- Carries two rotors of a toy quadcopter and keeps their blades off walls. The same piece, turned round, serves the other end: 100,000 a year.
- Datum: craft centre at ground level, mm. Rotor axes at (±53.7, 86); blades sweep 93 across, above z 47.
- Hull end, on the line from each axis to the centre: a 5.4 post 61.5 from the axis, top at z 48.8, with a 1.7 screw; a 1.4 screw at 67. The hull closes down at z 50 through a notch 10.4 wide, 5.95 of it on the side toward x = 0, with its sill at z 40.
- Under each rotor: an 18.2 gear, and a 5.8 pinion 11.2 inboard, both down to z 18.8. Their lid lies at z 23, with four keys 1.1 wide and 2.4 deep at ±85° and ±118° from outward, and 1.4 screws 9 inboard, 7.3 each side.
- Rubber foot: 6 x 3.2 tenon, 5.8 outboard.
- Two 0.9 motor leads run to the hull.
- Lift 0.34 N a rotor, 0.55 N at full throttle.
- The rotor at +x turns anticlockwise, the other clockwise; mark which.

One ABS moulding holds both rings, so their rims brace each other through a 14 mm tie where they meet. The channels open downward and the cups upward, which lets the piece leave a two-part mould.

The inboard spoke does the carrying. It is a channel with 0.95 mm walls, 5.4 mm deep at the cup and 10 mm at the root. I estimate 0.5 mm of give per newton, so 0.34 N lifts the cup 0.17 mm. The leads lie in this channel, pinched by two slit ribs.

The other two spokes only hold the rim. They are channels 6.2 mm wide and 2.8 mm deep. The rim is an inverted J, 107 mm across and 3.6 mm wide, with its 7 mm leg outside, where walls hit; its inner wall clears the blades by 3.5 mm.

The cup leaves about 0.6 mm round the gear, and five holes in its floor let grit fall out. Two pips on the boom at +x and one on the other mark the directions.

The part in FreeCAD (millimetres):

```python
"""Ring guard. The rear pair, where it lies in the craft; turned round, it is the front pair."""

import math

import FreeCAD as App
import Part
from FreeCAD import Vector

WALL = 0.9  # ABS walls
DRAFT = 1
BORE_DRAFT = 0.6
BIG_CLEAR = 1.9
SMALL_PILOT = 1.1
SMALL_CLEAR = 1.6
SMALL_BOSS = 3.2
RING_D, RING_W, RING_TOP, RING_H, RING_INNER_H = 107, 3.6, 52, 7, 3.6
RING_R, RING_BOTTOM = RING_D / 2, RING_TOP - RING_H
TIE_W, TIE_L, TIE_TOP = 0.4, 14, 51  # where the two rims run together
ROTOR_X, ROTOR_Y = (RING_D + TIE_W) / 2, 86
SPOKE_W, SPOKE_H, SPOKE_TOP, SPOKE_ANGLE, SPOKE_DRAFT = 6.2, 2.8, 49.6, 60, 2
CUP_R, CUP_NOSE_R, CUP_BOTTOM, CUP_FLOOR, CUP_TOP = 10.7, 4.9, 16.5, 17.4, 23
CUP_DRAINS, CUP_DRAIN_D = [(-2.4, 6), (-2.4, -6), (-7.4, 3.4), (-7.4, -3.4), (-12, 0)], 4.4  # grit falls out here
KEY_ANGLES, KEY_W, KEY_H = (85, 118, -85, -118), 1.1, 2.4
BOOM_ROWS = [(12, 2.8, 2.8), (38, 3.1, 3.1), (54, 4.3, 5.8), (63, 4.3, 5.8), (71, 3.2, 2.9)]
BOOM_START, BOOM_FOOT, BOOM_KNEE, BOOM_KNEE_R, BOOM_WALL = 18.2, 17.6, 50, 12, 0.95
ROOT_TOP, ROOT_BOTTOM, ROOT_WEB, ROOT_TAPER_AT, ROOT_END, ROOT_END_H = 50, 40, 1.2, 58, 69.6, 3
ROOT_SCREW_AT, GUARD_SCREW_AT, ROOT_SOCKET_H = 61.5, 67, 1.4
LEAD_PINCH = 1.65
LEAD_SLOT_AT = 21.4
LEAD_SLOT = (5.2, 3.2)
KEEPERS = (29, 38)
KEEPER_H = 5.4
PIP_D = 0.7
PIP_H = 0.3
BOOM_PIPS_AT = (32, 34.5)
PIPS = {-1: 1, 1: 2}
MODULE = 0.4
PINION_TEETH = 12
GEAR_TEETH = 44
CENTRES = MODULE * (PINION_TEETH + GEAR_TEETH) / 2
EARS = [(-9, 7.3), (-9, -7.3)]
TENON_AT = 5.8
TENON = (6, 3.2)
POST_D = 5.4

ORIGIN, X_AXIS, Y_AXIS, Z_AXIS = Vector(0, 0, 0), Vector(1, 0, 0), Vector(0, 1, 0), Vector(0, 0, 1)


def slope(angle):
    return math.tan(math.radians(angle))


def post(d, root, tip, draft=DRAFT, x=0, y=0):
    """An upright round boss or core pin, d across at its tip and widening to its root."""
    high = abs(tip - root)
    base, way = Vector(x, y, root), Vector(0, 0, tip - root)
    if draft:
        return Part.makeCone(d / 2 + high * slope(draft), d / 2, high, base, way)
    return Part.makeCylinder(d / 2, high, base, way)


def prism(section, root, tip, draft=DRAFT):
    """A section, given as a function of its inset, drawn up or down from root to tip while it narrows by the draft."""
    ends = [section(0).translated(Vector(0, 0, root)),
            section(abs(tip - root) * slope(draft)).translated(Vector(0, 0, tip))]
    return Part.makeLoft(ends, True, True)


def polygon(points):
    """A closed wire through points (x, y, z)."""
    points = [Vector(*p) for p in points]
    return Part.makePolygon(points + points[:1])


def outline(*corners):
    """A closed wire through corners (x, y) or (x, y, radius)."""
    points = [Vector(c[0], c[1], 0) for c in corners]
    stops = []
    for i, corner in enumerate(corners):
        at = points[i]
        if len(corner) > 2:
            radius = corner[2]
            back = (points[i - 1] - at).normalize()
            ahead = (points[(i + 1) % len(points)] - at).normalize()
            half = back.getAngle(ahead) / 2
            inward = (back + ahead).normalize()
            reach = radius / math.tan(half)
            stops.append((at + back * reach, at + inward * (radius / math.sin(half) - radius), at + ahead * reach))
        else:
            stops.append((at,))
    edges = []
    for i, stop in enumerate(stops):
        edges.append(Part.LineSegment(stops[i - 1][-1], stop[0]).toShape())
        if len(stop) > 1:
            edges.append(Part.Arc(*stop).toShape())
    return Part.Wire(edges)


def oblong(x0, x1, y0, y1, radius=None):
    return outline(*[(x, y, radius) if radius else (x, y) for x, y in ((x0, y0), (x1, y0), (x1, y1), (x0, y1))])


def slab(x0, x1, y0, y1, z0, z1):
    return Part.makeBox(x1 - x0, y1 - y0, z1 - z0, Vector(x0, y0, z0))


def across_y(wire, y0, y1):
    """An outline in x and z, extruded from y0 to y1."""
    face = Part.Face(wire.rotated(ORIGIN, X_AXIS, 90).translated(Vector(0, y0, 0)))
    return face.extrude(Vector(0, y1 - y0, 0))


def across_x(wire, x0, x1):
    """An outline in y and z, extruded from x0 to x1."""
    face = Part.Face(wire.rotated(ORIGIN, Vector(1, 1, 1), 120).translated(Vector(x0, 0, 0)))
    return face.extrude(Vector(x1 - x0, 0, 0))


def upright(wire, z0, z1):
    """An outline in x and y, extruded from z0 to z1."""
    return Part.Face(wire.translated(Vector(0, 0, z0))).extrude(Vector(0, 0, z1 - z0))


PODS = {name: App.Placement(Vector(sx * ROTOR_X, sy * ROTOR_Y, 0),
                            App.Rotation(Z_AXIS, math.degrees(math.atan2(sy * ROTOR_Y, sx * ROTOR_X))))
        for name, sx, sy in (("front left", 1, -1), ("front right", -1, -1), ("rear right", -1, 1), ("rear left", 1, 1))}
TURNS = {"front left": -1, "front right": 1, "rear right": -1, "rear left": 1}


def at_left_pod(shape):
    """A shape in the pod's frame, at the rear left pod and mirrored to the rear right."""
    left = shape.transformed(PODS["rear left"].toMatrix())
    right = shape.mirror(ORIGIN, Y_AXIS).transformed(PODS["rear right"].toMatrix())
    return [left, right]


SPOKE_END = RING_R - RING_W + WALL / 2
POST_TOP = ROOT_TOP - ROOT_WEB


def egg(inset=0):
    """Outline round the rotor's axis and the motor's."""
    big, small = CUP_R - inset, CUP_NOSE_R - inset
    lean = math.asin((big - small) / CENTRES)
    u, v = -math.sin(lean), math.cos(lean)
    gear = [Vector(big * u, -big * v, 0), Vector(big, 0, 0), Vector(big * u, big * v, 0)]
    nose = [Vector(small * u - CENTRES, small * v, 0), Vector(-small - CENTRES, 0, 0), Vector(small * u - CENTRES, -small * v, 0)]
    return Part.Wire([
        Part.Arc(*gear).toShape(),
        Part.LineSegment(gear[2], nose[0]).toShape(),
        Part.Arc(*nose).toShape(),
        Part.LineSegment(nose[2], gear[0]).toShape(),
    ])


def spoke_height(r, start):
    return CUP_TOP + (r - start) * (SPOKE_TOP - CUP_TOP) / (SPOKE_END - start)


def spoke_band(above, below, width, reach=SPOKE_END):
    """A sloping bar that lies between two depths under a spoke's upper face; it is width across at that face, and widens downward."""
    corners = ((above, -1), (above, 1), (below, 1), (below, -1))
    ends = [polygon([(r, way * (width / 2 + depth * slope(SPOKE_DRAFT)), spoke_height(r, CUP_R) - depth) for depth, way in corners])
            for r in (CUP_R - 3.5, reach)]
    return Part.makeLoft(ends, True, True)


def spoke_web(start):
    """The wall of a spoke's upper face, measured upright."""
    return WALL * math.hypot(1, (SPOKE_TOP - CUP_TOP) / (SPOKE_END - start))


def boom_plan(inset, draft=BORE_DRAFT):
    """The boom from above, as a drafted body inset from its sides. It runs on past the root's open end."""
    def level(z):
        more = (ROOT_TOP - ROOT_BOTTOM) * slope(BORE_DRAFT) + (ROOT_BOTTOM - z) * slope(draft) - inset
        return polygon([*[(-r, middle + more, z) for r, _, middle in BOOM_ROWS],
                        *[(-r, -side - more, z) for r, side, _ in BOOM_ROWS[::-1]]])
    return Part.makeLoft([level(CUP_BOTTOM), level(RING_TOP)], True, True)


def under_line(*corners):
    """All that lies under a line of radii and heights along the boom."""
    return across_y(outline((-corners[0][0], 0), *[(-r, *rest) for r, *rest in corners], (-corners[-1][0], 0)), -CUP_R, CUP_R)


def under_boom_top(depth, end=ROOT_END):
    """All that lies under the boom's upper face, or under that part of its web's thickness."""
    sloped, level = depth * spoke_web(BOOM_START), ROOT_TOP - depth * ROOT_WEB
    knee = BOOM_START + (level + sloped - CUP_TOP) * (SPOKE_END - BOOM_START) / (SPOKE_TOP - CUP_TOP)
    return under_line((CENTRES, CUP_TOP - sloped), (BOOM_START, CUP_TOP - sloped), (knee, level), (end, level))


def under_boom_edge():
    """All that lies under the lower edge of the boom's walls."""
    tip = ROOT_TOP - ROOT_END_H
    return under_line((CENTRES, BOOM_FOOT), (BOOM_START, BOOM_FOOT), (BOOM_KNEE, ROOT_BOTTOM, BOOM_KNEE_R),
                      (ROOT_TAPER_AT, ROOT_BOTTOM), (ROOT_END, tip), (ROOT_END + 1, tip))


def lead_keeper(r):
    """A rib across the boom's channel, with a slit that pinches the motor's two leads."""
    top, half = spoke_height(r, BOOM_START), LEAD_PINCH / 2
    foot = top - KEEPER_H
    slit = outline((-half - 0.5, foot), (half + 0.5, foot), (half + 0.02, foot + 0.7), (half - 0.02, top), (0.02 - half, top), (-half - 0.02, foot + 0.7))

    def section(inset):
        thick, wide = WALL / 2 + 0.05 - inset, SPOKE_W - inset
        return oblong(-r - thick, thick - r, -wide, wide)

    return prism(section, top, foot, BORE_DRAFT).cut(across_x(slit, -r - WALL, WALL - r))


def rim_section(inset, inner_foot, outer_foot):
    """Half-round crown on two splayed legs, in radius and height."""
    middle, crown_z = RING_R - RING_W / 2, RING_TOP - RING_W / 2

    def half(z):
        return RING_W / 2 - inset - (z - RING_BOTTOM) * slope(DRAFT)

    outer = Vector(middle + half(crown_z), 0, crown_z)
    inner = Vector(middle - half(crown_z), 0, crown_z)
    crown = Part.Arc(outer, Vector(middle, 0, RING_TOP - inset), inner).toShape()
    legs = Part.makePolygon([
        inner,
        Vector(middle - half(inner_foot), 0, inner_foot),
        Vector(middle, 0, inner_foot),
        Vector(middle + 0.1, 0, outer_foot),
        Vector(middle + half(outer_foot), 0, outer_foot),
        outer,
    ])
    return Part.Face(Part.Wire([crown, *legs.Edges]))


def key_slots():
    slot = slab(CUP_R - 2, CUP_R + 1, -KEY_W / 2 - 0.1, KEY_W / 2 + 0.1, CUP_TOP - KEY_H - 0.2, CUP_TOP)
    return [slot.rotated(ORIGIN, Z_AXIS, angle) for angle in KEY_ANGLES]


def pip(at, normal):
    """A low cone on a sloping face."""
    place = App.Placement(at, App.Rotation(Z_AXIS, normal))
    return post(PIP_D, -0.15, PIP_H, 46).transformed(place.toMatrix())


def rim_groove():
    return rim_section(WALL, RING_BOTTOM - 1, RING_BOTTOM - 2).revolve(ORIGIN, Z_AXIS, 360)


def under_rim():
    inner, outer = RING_R - RING_W + 0.2, RING_R - 0.2
    section = polygon([(inner + 0.3, 0, CUP_TOP), (outer - 0.3, 0, CUP_TOP), (outer, 0, ROOT_TOP),
                       (RING_R - RING_W / 2, 0, RING_TOP - 0.2), (inner, 0, ROOT_TOP)])
    return Part.Face(section).revolve(ORIGIN, Z_AXIS, 360)


def tenon_outline():
    length, width = TENON[0] / 2, TENON[1] / 2
    return oblong(TENON_AT - width, TENON_AT + width, -length, length, 0.8)


def guard_ring():
    """One ring with its spokes, cup and boom, in the pod's frame: the rotor on the z axis, +x pointing away from the craft's centre."""
    inner_foot = RING_TOP - RING_INNER_H

    # boom: a channel, open below, with two keepers for the leads
    ring = boom_plan(0).common(under_boom_top(0)).cut(under_boom_edge())
    channel = boom_plan(BOOM_WALL).common(under_boom_top(1, ROOT_END + 1))
    ring = ring.cut(channel.cut([lead_keeper(r) for r in KEEPERS]))
    lead_slot = oblong(-LEAD_SLOT_AT - LEAD_SLOT[0] / 2, -LEAD_SLOT_AT + LEAD_SLOT[0] / 2, -LEAD_SLOT[1] / 2, LEAD_SLOT[1] / 2, 1)
    ring = ring.cut(upright(lead_slot, CUP_TOP - 2, ROOT_TOP - 10))

    # its root: a socket that pilots it on the hull's post, and holes for two screws
    ring = ring.fuse(post(POST_D + 0.25 + 2 * WALL, POST_TOP, POST_TOP - ROOT_SOCKET_H, x=-ROOT_SCREW_AT)).removeSplitter()
    ring = ring.cut(post(POST_D + 0.2, POST_TOP - ROOT_SOCKET_H, POST_TOP, x=-ROOT_SCREW_AT))
    for r, clear in ((ROOT_SCREW_AT, BIG_CLEAR), (GUARD_SCREW_AT, SMALL_CLEAR)):
        ring = ring.cut(Part.makeCylinder(clear / 2, 2 * ROOT_WEB, Vector(-r, 0, ROOT_TOP), Vector(0, 0, -1)))

    # rim: an inverted J. The boom's walls cross its groove, and there their draft runs the other way.
    crossing = boom_plan(0, -BORE_DRAFT).cut([boom_plan(BOOM_WALL), under_boom_edge()])
    ring = ring.fuse(rim_section(0, inner_foot, RING_BOTTOM).revolve(ORIGIN, Z_AXIS, 360)).removeSplitter()
    ring = ring.fuse(crossing.common(under_rim())).removeSplitter()
    ring = ring.cut(rim_groove().cut(crossing))

    # outer spokes: channels, open below, whose ribs carry on across the rim's groove
    band = spoke_band(0, SPOKE_H, SPOKE_W).cut(spoke_band(spoke_web(CUP_R), SPOKE_H + 1, SPOKE_W - 2 * WALL))
    rib = outline((SPOKE_END - 0.3, SPOKE_TOP - SPOKE_H), (RING_R - WALL / 2, SPOKE_TOP - SPOKE_H), (RING_R - WALL / 2 - 0.2, ROOT_TOP + 0.7),
                  (RING_R - RING_W / 2, RING_TOP - WALL / 2), (SPOKE_END + 0.2, ROOT_TOP + 0.7), (SPOKE_END - 0.3, inner_foot + 0.3))
    ribs = [across_y(rib, y, y + WALL) for y in (SPOKE_W / 2 - WALL, -SPOKE_W / 2)]
    for shapes in ([band], ribs):
        ring = ring.fuse([s.rotated(ORIGIN, Z_AXIS, angle) for angle in (SPOKE_ANGLE, -SPOKE_ANGLE) for s in shapes]).removeSplitter()

    # gear cup, with the lid's bosses and key slots, and the foot's mortise
    ring = ring.fuse(prism(egg, CUP_TOP, CUP_BOTTOM)).removeSplitter()
    ring = ring.fuse([post(SMALL_BOSS - 0.2, CUP_TOP, CUP_BOTTOM, x=x, y=y) for x, y in EARS]).removeSplitter()
    hollow = prism(lambda inset: egg(WALL + inset), CUP_TOP, CUP_FLOOR)
    ring = ring.cut(hollow.cut([post(SMALL_BOSS - 0.2, CUP_FLOOR, CUP_TOP, x=x, y=y) for x, y in EARS]))
    ring = ring.cut([post(SMALL_PILOT - 0.08, CUP_TOP, CUP_FLOOR, BORE_DRAFT, x, y) for x, y in EARS])
    ring = ring.cut(key_slots())
    ring = ring.cut([post(CUP_DRAIN_D, CUP_FLOOR, CUP_BOTTOM, 0, x, y) for x, y in CUP_DRAINS])
    ring = ring.cut(upright(tenon_outline(), CUP_BOTTOM, CUP_FLOOR))
    return ring.removeSplitter()


def tie_section(inset):
    return oblong(-RING_W / 2 + inset, RING_W / 2 - inset, ROTOR_Y - TIE_L / 2 + inset, ROTOR_Y + TIE_L / 2 - inset)


left, right = at_left_pod(guard_ring())
tie = prism(tie_section, RING_BOTTOM, TIE_TOP)
tie = tie.cut(at_left_pod(post(RING_D - WALL - 0.2, RING_BOTTOM, RING_TOP)))
guard = left.multiFuse([right, tie]).removeSplitter()
pips = []
for name in ("rear left", "rear right"):
    for r in BOOM_PIPS_AT[:PIPS[TURNS[name]]]:
        cone = pip(Vector(-r, 0, spoke_height(r, BOOM_START)), Vector(SPOKE_TOP - CUP_TOP, 0, SPOKE_END - BOOM_START))
        pips.append(cone.transformed(PODS[name].toMatrix()))

result = guard.multiFuse(pips).removeSplitter()
Part.show(result)
```
